A battery pack stands on a ledge inside the back module of a wearable walking trainer, with its back against a flat plate. This part keeps it against the plate.

- Battery: 152 mm wide, 62 mm deep from the plate, 1.55 kg.
- Plate: one M4 thread on each side, 90 mm from the battery's middle, at the same height.
- A foam pad, 136 × 18 × 3 mm, goes between strap and battery and should be squeezed by 1 mm.
- Room: the module's cover is 77 mm from the plate, and its side walls are 122 mm from the middle. Before each wall an upright stands on the plate, 102 mm from the middle.
- Load: a patient who sits down hard gives about 3 g, or 46 N away from the plate.
- The battery must come out for service with ordinary tools.
- Dry inside the module. Sixty a year.

Sixty pieces a year do not pay for a tool, so this is a laser-cut strip folded four times into a hat. The strip is 18 mm wide, like the pad.

Inside, the hat is 153 mm wide, which leaves 0.5 mm each side of the battery. It is 64 mm deep: 62 for the battery plus a 3 mm pad squeezed to 2. The outside then stands 65.5 mm off the plate, well under the cover.

Taken as a plain beam, the top sees 46 N × 153 mm / 8 = 0.88 N m. With 1.5 mm sheet the section modulus is 6.75 mm³ and the stress 130 MPa. 5052-H32 yields near 190 and takes the 2 mm inside bends without cracking.

Each flange is 18 mm long and has a 4.5 mm hole, so two M4 screws free the battery.

The model, in CadQuery:

```python
"""Battery strap."""

import cadquery as cq

CLEAR = {3: 3.4, 4: 4.5, 5: 5.5, 6: 6.6}  # ISO 273 medium
COVER_T = 1.5
BATTERY = (152, 76, 62)
BATTERY_STRAP_W = 18
BATTERY_SCREW = 90
BATTERY_PAD, BATTERY_SQUEEZE = (136, BATTERY_STRAP_W, 3), 1

BATTERY_FLANGE, BATTERY_BEND = 18, 2
BATTERY_SPAN, BATTERY_WEB = BATTERY[0] + 1, BATTERY[2] + BATTERY_PAD[2] - BATTERY_SQUEEZE - 2 * BATTERY_BEND - COVER_T


def make_battery_strap():
    inner, outer = BATTERY_BEND, BATTERY_BEND + COVER_T
    return (
        cq.Workplane("XY")
        # half the section, from the middle of the underside round the flange and back
        .moveTo(0, outer + BATTERY_WEB + inner)
        .hLine(BATTERY_SPAN / 2 - inner)
        .tangentArcPoint((inner, -inner))
        .vLine(-BATTERY_WEB)
        .tangentArcPoint((outer, -outer))
        .hLine(BATTERY_FLANGE)
        .vLine(COVER_T)
        .hLine(-BATTERY_FLANGE)
        .tangentArcPoint((-inner, inner))
        .vLine(BATTERY_WEB)
        .tangentArcPoint((-outer, outer))
        .hLineTo(0)
        .close()
        .extrude(BATTERY_STRAP_W / 2, both=True)
        .mirror("YZ", union=True)
        # screw holes in the flanges
        .copyWorkplane(cq.Workplane("XZ"))
        .pushPoints([(s * BATTERY_SCREW, 0) for s in (-1, 1)])
        .circle(CLEAR[4] / 2)
        .cutThruAll()
    )


result = make_battery_strap()
```
